Magnets slide towards each other while their glue cures. This part sits between two poles of a servo rotor and keeps them at their angle. There are four gaps a rotor, so 6,000 a year.

The steel core is 55 mm across and 80 mm long, with a ring against each end. In each gap it has two radial holes, 3.2 mm wide and 4 mm deep, 22 and 58 mm from the front end. The magnets span 72° of each 90°, are 4 mm thick and stand in four rows of 20 mm. Each row is turned 3.75° further than the one before, and the pattern is centred on the holes. A band with a 63 mm bore goes over the magnets afterwards.

It is glued to the core like the magnets, on a film of 0.03 mm, and stays in the rotor for good, hot, at 2,000 rpm.

Four steps and two pegs in one small piece, 6,000 times a year, call for injection moulding. PPS with 40% glass stands the heat and holds its size.

Each step spans 17.5° of the 18° gap, so the magnets drop in with about 0.25 mm of play in each gap. The steps follow the rows at 3.75° each. The length is 78 mm, which leaves 1 mm free at each end ring.

The pegs are 3 mm wide at the root and 3 mm long, with chamfered tips, and stop short of the holes' floors so that the spacer seats on the core.

The outer face is one flat, 2.5 mm above the core at the middle and below the tops of the magnets, so the band never rests on it. The mould parts along this flat. The flanks run radially and give at least 3° of draft even on the end rows, so no slides are needed. The pegs, the two ends and the cross faces between the steps would run parallel to the draw and could stick in the mould, so they have about 1° too, narrowing toward the core. That takes at most 0.07 mm off each face.

CAD program (CadQuery, mm):

```python
"""Pole spacer. Pegged into the core between two poles; its steps set each magnet's angle while the glue cures"""

import math

import cadquery as cq

EDGE_BREAK = 0.3
LAMINATION_T = 0.5
LAMINATIONS = 160
STACK_L = LAMINATION_T * LAMINATIONS
SLOTS = 24
SLOT_ANGLE = 360 / SLOTS
CORE_D = 55
MAGNET_T = 4
MAGNET_ROWS = 4
BOND = 0.03
ROW_L = STACK_L / MAGNET_ROWS
POLE_SPACER_ARC = 17.5
POLE_SPACER_T = 2.5
POLE_SPACER_SHORT = 1
POLE_SPACER_DRAFT = 1  # of pegs, ends and cross faces, narrowing toward the core
PEG_D = 3
PEG_L = 3
PEG_PITCH = 36
PEGS = [(STACK_L + way * PEG_PITCH) / 2 for way in (-1, 1)]


def skew(row):
    return (row - (MAGNET_ROWS - 1) / 2) * SLOT_ANGLE / MAGNET_ROWS


def arc(row, start, end, draft, angle):
    """A ring segment from the row's first edge on, its ends drafted toward the core"""
    return (
        cq.Workplane("XZ")
        .polyline(
            [
                (inner, start + draft),
                (inner + MAGNET_T, start),
                (inner + MAGNET_T, end),
                (inner, end - draft),
            ]
        )
        .close()
        .revolve(angle, (0, 0), (0, 1))
        .rotate((0, 0, 0), (0, 0, 1), skew(row) - POLE_SPACER_ARC / 2)
    )


inner = CORE_D / 2 + BOND
slope = math.tan(math.radians(POLE_SPACER_DRAFT))
spacer = cq.Workplane("XY")

# the arc that two rows share runs through, so that their draft leaves no groove between them
for row in range(1, MAGNET_ROWS):
    middle = row * ROW_L
    spacer = spacer.union(
        arc(row, middle - ROW_L / 4, middle + ROW_L / 4, 0, POLE_SPACER_ARC - SLOT_ANGLE / MAGNET_ROWS)
    )
for row in range(MAGNET_ROWS):
    start, end = max(row * ROW_L, POLE_SPACER_SHORT), min((row + 1) * ROW_L, STACK_L - POLE_SPACER_SHORT)
    spacer = spacer.union(arc(row, start, end, MAGNET_T * slope, POLE_SPACER_ARC))

# flat outer face
spacer = spacer.cut(
    cq.Workplane("YZ")
    .workplane(offset=inner + POLE_SPACER_T)
    .rect(CORE_D, 4 * STACK_L)
    .extrude(MAGNET_T)
)

# the pegs start just inside the body, and have their full width at the root
peg_root = inner + POLE_SPACER_T / 10
peg_length = PEG_L + POLE_SPACER_T / 10
for z in PEGS:
    spacer = spacer.union(
        cq.Workplane(
            obj=cq.Solid.makeCone(
                PEG_D / 2,
                PEG_D / 2 - peg_length * slope,
                peg_length,
                cq.Vector(peg_root, 0, z),
                cq.Vector(-1, 0, 0),
            )
        )
    )

result = spacer.faces("<X").edges().chamfer(EDGE_BREAK)
```
